- Two eccentric bearing carriers sit in opposite walls of a gear case. This part makes them turn as one, so that the shaft between them stays square while its chain is set.
- It passes through that shaft, which spins round it in service. The shaft's bore is 5.2 mm.
- The carriers' outer ends are 50 mm apart. Each has 1.5 mm of depth for a socket on the shaft's axis, to be cut to suit this part.
- The shaft's axis lies 1.2 mm off the axis on which the carriers turn.
- Setting torque is about 0.5 N m, by hand, with the chain unloaded. The two bearings should stay in line within 0.03 mm.
- 20 a year.

This is a torque bar that must not touch the shaft spinning round it. A hexagon drives the carriers without pins or keys and can be bought as drawn bar.

The size follows from the bore. A hexagon 4 mm across flats is 4.62 mm across corners, which leaves 0.29 mm all round in the 5.2 mm bore. At 4.5 mm across flats it would be 5.20 mm across corners and rub in the bore.

Twist is what matters. Over the 47 mm between the sockets, 0.5 N m turns a 4 mm steel hexagon by about 0.6 degrees. On 1.2 mm of eccentricity that puts the bearings 0.012 mm out of line. One end is glued in; the other socket's 0.02 mm of play adds about 0.01 mm, and the sum stays within the 0.03 mm allowed. This holds only if the sockets are cut 0.02 mm wider than the bar measures. Drawn hexagon is made to h11, up to 0.075 mm under size; in a 4.02 mm socket such a bar would have 0.095 mm of play, and the bearings could stand about 0.06 mm out of line.

C45 is strong enough and needs no hardening. The rod is sawn to 50 mm, flush with both carriers, so it fills each 1.5 mm socket. It needs no other machining.

The part in CadQuery (millimetres):

```python
"""Large tie rod."""

import math
import cadquery as cq

CASE_T = 34
FLOOR = 2.5
SECOND_NEEDLES = (10, 14, 10)
CARRIER_Z = -FLOOR - 1  # inner face of a carrier, from the outer face of its wall
TIE_ROD = 4
TIE_GRIP = 1.5

floor = CARRIER_Z + SECOND_NEEDLES[2]
end = floor + TIE_GRIP

rod = (
    cq.Workplane("XY")
    .workplane(offset=-end)
    .polygon(6, 2 * TIE_ROD / math.sqrt(3))
    .extrude(CASE_T + 2 * end)
)

result = rod
```
